- In the left leg of a robot's forearm, this part holds the wrist's outer bearing and its seal.
- Datum: the leg's outer seat face. A Ø36 H7 bore runs 6.5 mm inward to the leg's inner face, and the wrist turns 1 mm beyond that. Four M3 threads lie on Ø43 at 45°. The seat's spot face is Ø50.
- A shim of 0.1 to 0.9 mm, nominally 0.6, goes on the seat and sets the bearing preload, 25 to 90 N toward the wrist.
- Ball bearing 20 × 27 × 4, from 1.9 mm inside the datum to 2.1 mm outside.
- Lip seal 22 × 28 × 4 on the wrist's side of it.
- Radial load 350 N. Loose leads lie from 5.5 mm outside the datum.
- Hosed with water. 500 a year.

Bearing, seal and pilot must share one axis, so I turn them on one piece, in 6061-T6, and anodise it. The load is light: 350 N on a seat of 27 × 4 mm is about 3 MPa.

A Ø36 pilot, 7 mm long, enters the leg. With the nominal shim its end stops 0.1 mm short of the leg's inner face, clear of the wrist. The flange is Ø49 and 2.5 mm thick, so it fits the spot face. Its screws need button heads: these are 1.65 mm high and end 4.75 mm outside the datum, below the leads, while cap heads would end at 6.1 mm and touch them.

Inside, the seal goes in from the wrist's end, behind the bearing. The bearing is pressed in with 0.02 mm of interference against a lip 1 mm thick. When the screws draw the flange onto the shim, this lip pushes the outer ring toward the wrist and makes the preload. The lip's opening is Ø25, so it touches only the outer ring.

The lip seal stops water only along the shaft. Water could still creep past the pilot and the shim, and up the four threads, which run through the leg. So both faces of the shim get a film of sealant, and the screws get thread locker.

The model, in build123d:

```python
"""Wrist bearing cap. z = 0 is the flange's underside, which lies on the shim, nominally 0.6 outside the leg's seat face; z points away from the wrist."""

import math
from collections import namedtuple
from build123d import *

LEAD_IN = 0.5  # chamfer at each seat
SLIP = 0.03  # play of a pilot in its seat, taken off the pilot
SEAT_PRESS = 0.02
PITCH = {2: 0.4, 2.5: 0.45, 3: 0.5, 4: 0.7, 5: 0.8, 6: 1, 8: 1.25}  # ISO 261 coarse
CLEAR = {2: 2.4, 2.5: 2.9, 3: 3.4, 4: 4.5, 5: 5.5, 6: 6.6, 8: 9}  # ISO 273 medium
WRIST_BEARING = (20, 27, 4)
WRIST_SEAL = (22, 28, 4)
RELIEF = 0.5  # behind the ring of a bearing that must run free
BEARING_CAP_D, BEARING_CAP_FLANGE, BEARING_CAP_PCD, BEARING_CAP_PILOT, BEARING_CAP_L = 49, 2.5, 43, 36, 7  # holds the left bearing and its seal in the leg
UP = (Align.CENTER, Align.CENTER, Align.MIN)
X, Y, Z = Vector(1, 0, 0), Vector(0, 1, 0), Vector(0, 0, 1)


def at(x, y, z, way=Z):
    """A place whose z axis points along way."""
    way = Vector(way).normalized()
    return Plane(origin=(x, y, z), x_dir=Y if abs(way.X) > 0.5 else X, z_dir=way).location


def heading(angle):
    return Vector(math.cos(math.radians(angle)), math.sin(math.radians(angle)))


def ring(place, pcd, count, start=0):
    return [place * Pos(heading(start + 360 * k / count) * pcd / 2) for k in range(count)]


def lifted(places, height):
    return [place * Pos(0, 0, height) for place in places]


def rod(d, low, high, places=(Location(),), mode=Mode.ADD):
    with Locations(*lifted(places, low)):
        Cylinder(d / 2, high - low, align=UP, mode=mode)


def turned(profile, place=Location(), mode=Mode.ADD):
    """Revolves corners (radius, z) about the z axis of place."""
    with BuildSketch(Plane.XZ) as half:
        with BuildLine():
            Polyline(*profile, close=True)
        make_face()
    add(place * revolve(half.sketch, Axis.Z, mode=Mode.PRIVATE), mode=mode)


def prism(outline, place, length, taper=0, mode=Mode.ADD):
    extrude(place * outline, amount=length, dir=place.z_axis.direction, taper=taper, mode=mode)


def tongue(width, length):
    """A slot with one round end about the origin, running along x."""
    with BuildSketch() as outline:
        SlotCenterPoint((length / 2, 0), (0, 0), width)
    return outline.sketch


Cut = namedtuple("Cut", "kind d depth places")


def machine(cuts):
    with BuildPart(mode=Mode.PRIVATE) as holes:
        for kind, d, depth, places in cuts.values():
            if kind == "spot":
                rod(d, 0, depth, places)
            elif kind == "seat":
                for place in places:
                    turned([(0, 0), (d / 2 + LEAD_IN, 0), (d / 2, -LEAD_IN), (d / 2, -depth), (0, -depth)], place)
            elif kind == "slot":
                for place in places:
                    prism(tongue(d, 2 * d), place * Pos(0, 0, -depth), depth + 0.6)
            elif kind == "flute":
                with BuildPart(mode=Mode.PRIVATE) as flute:
                    rod(d, -depth - d / 2, 0.6)
                    fillet(flute.edges().sort_by(Axis.Z)[0], d / 2 - 0.01)
                add([place * flute.part for place in places])
            else:
                rod(d, -depth, 0.6, places)
                if kind == "tap":
                    rod(d - PITCH[d], -depth - 2 * PITCH[d], -depth, places)
    add(holes.part, mode=Mode.SUBTRACT)


BEARING_CAP_CUTS = {"screws": Cut("drill", CLEAR[3], BEARING_CAP_FLANGE, ring(at(0, 0, BEARING_CAP_FLANGE), BEARING_CAP_PCD, 4, 45))}
WRIST_BEARING_Z = WRIST_SEAL[2] + RELIEF - BEARING_CAP_L


def nose(r, z):
    """Corners of a pilot's lower end with its lead-in."""
    return [(r - LEAD_IN, z), (r, z + LEAD_IN)]


def bearing_cap_profile():
    """Outside from the pilot's end up, and inside down from the lip behind the bearing to the seal's seat."""
    pilot, rim, seat, seal, end = (BEARING_CAP_PILOT - SLIP) / 2, BEARING_CAP_D / 2, (WRIST_BEARING[1] - SEAT_PRESS) / 2, WRIST_SEAL[1] / 2, -BEARING_CAP_L
    lip, step = WRIST_BEARING_Z + WRIST_BEARING[2], end + WRIST_SEAL[2]
    inside = [(seat - 1, BEARING_CAP_FLANGE), (seat - 1, lip), (seat, lip), (seat, step + RELIEF), (seal, step), (seal, end + LEAD_IN), (seal + LEAD_IN, end)]
    return [*nose(pilot, end), (pilot, 0), (rim, 0), (rim, BEARING_CAP_FLANGE)], inside


profile = bearing_cap_profile()
cuts = BEARING_CAP_CUTS

with BuildPart() as piece:
    turned(profile[0] + profile[1])
    if cuts:
        machine(cuts)

result = piece.part
```
